A 14 mm drone camera has to sit and tilt between two walls that are 20 mm apart. This part fills the difference. Datum: the tilt axis, midway between the walls; x along the lens, z up, camera at its lowest setting.
- Camera: 14 wide, 12 high, corners of radius 2, its middle at z -2.6, body from x -3.9 to 3.5. It goes in from above.
- An M2 screw on the axis passes through each wall (3 mm of PA12) and this part into the camera's side, and clamps all three.
- Tilt: 55° upward from the datum setting, with a positive stop at both ends.
- For this, each wall has a fixed block, 1.5 thick, between radii 3.15 and 5.2, from 228° to 260° (counted from x toward z).
- The camera weighs 3 g; a fall loads it with 9 N.
- 300 a year.

The job is a spacer, a seat and a stop in one small piece, so it is a U printed in PA12 powder; at 300 a year a mould isn't worth its cost.

Across the outside it measures 19.5 mm, 0.25 mm less than the room on each side. Inside it leaves the camera 0.15 mm a side. The arms are thus 2.6 mm thick, and flexible enough for the screws to draw them onto the camera. The walls have to follow by the sum of both gaps, 0.4 mm a side; 3 mm of PA12 gives that much to an M2 screw. A 2.4 mm hole in each arm clears the M2 screw. The top of the U opens by 0.3 mm a side to guide the camera in, and a 1.3 mm floor carries it.

The arms turn inside the blocks on a 2.9 mm radius. At the lowest setting a heel on each arm rests against the block's end at 260°. An ear, 4.5 mm in radius, ends at 173°; after 55° it meets the other end at 228°.

The part in build123d (millimetres):

```python
"""Camera cradle. A U that widens the 14 mm camera to the room between the walls; the pivot screws pass through it. x is along the lens, z is up, and the origin is on the tilt axis."""

import math
from build123d import *

M2_LOOSE = 2.4
CHEEK_IN = 10
CAMERA_RANGE = 55
CAMERA_W = 14
CAMERA_H = 12
CAMERA_RISE = -2.6
CAMERA_PLAY, CRADLE_PLAY, CRADLE_LEAD = 0.15, 0.25, 0.3  # a side; the pivot screws draw both shut
CRADLE_Y, CRADLE_R, CRADLE_FLOOR_T = CHEEK_IN - CRADLE_PLAY, 2.9, 1.3
SADDLE_ANGLES = (228, 260)
SADDLE_R = 5.2
EAR_R = 4.5
EAR_ANGLE = 25


def sin(degrees):
    return math.sin(math.radians(degrees))


def cos(degrees):
    return math.cos(math.radians(degrees))


def rounded(corners):
    """A face through (x, y) or (x, y, radius) corners."""
    with BuildSketch(mode=Mode.PRIVATE) as face:
        with BuildLine():
            Polyline(*[c[:2] for c in corners], close=True)
        make_face()
        for x, y, *radius in corners:
            if radius and radius[0]:
                fillet(face.vertices().sort_by_distance((x, y, 0))[0], radius[0])
    return face.sketch


def polar(radius, degrees):
    return radius * cos(degrees), radius * sin(degrees)


def sector(inner, outer, start, end):
    """A face between two radii and two angles."""
    with BuildSketch(mode=Mode.PRIVATE) as face:
        with BuildLine():
            for radius in (inner, outer):
                CenterArc((0, 0), radius, start, end - start)
            for angle in (start, end):
                Line(polar(inner, angle), polar(outer, angle))
        make_face()
    return face.sketch


def across(y):
    """A plane at y whose sketch has the part's x and z, and which extrudes toward -y."""
    return Plane.XZ.offset(-y)


floor, inner = CAMERA_RISE - CAMERA_H / 2 - CAMERA_PLAY, CAMERA_W / 2 + CAMERA_PLAY
ear, heel = SADDLE_ANGLES[0] - CAMERA_RANGE, polar(SADDLE_R + 1, SADDLE_ANGLES[1])
with BuildPart() as cradle:
    with BuildSketch(across(0)):
        Circle(CRADLE_R)
        add(rounded([(0, 0), heel, (-CRADLE_R, floor, 1), (-CRADLE_R, floor - CRADLE_FLOOR_T, 0.8), (CRADLE_R, floor - CRADLE_FLOOR_T, 1.2), (CRADLE_R, 0)]))
        add(sector(M2_LOOSE / 2, EAR_R, ear - EAR_ANGLE, ear))
    extrude(amount=CRADLE_Y, both=True)
    chamfer([edge for face in cradle.faces().filter_by(Plane.XZ) for edge in face.edges()], CRADLE_LEAD)
    with BuildSketch(Plane.YZ):
        half = [(inner, floor, 1.8), (inner, CRADLE_R - 1), (inner + CRADLE_LEAD, CRADLE_R), (inner + CRADLE_LEAD, EAR_R)]
        add(rounded(half + [(-y, *rest) for y, *rest in reversed(half)]))
    extrude(amount=CAMERA_H, both=True, mode=Mode.SUBTRACT)
    with Locations(across(0)):
        Cylinder(M2_LOOSE / 2, 2 * CRADLE_Y, mode=Mode.SUBTRACT)

result = cradle.part
```
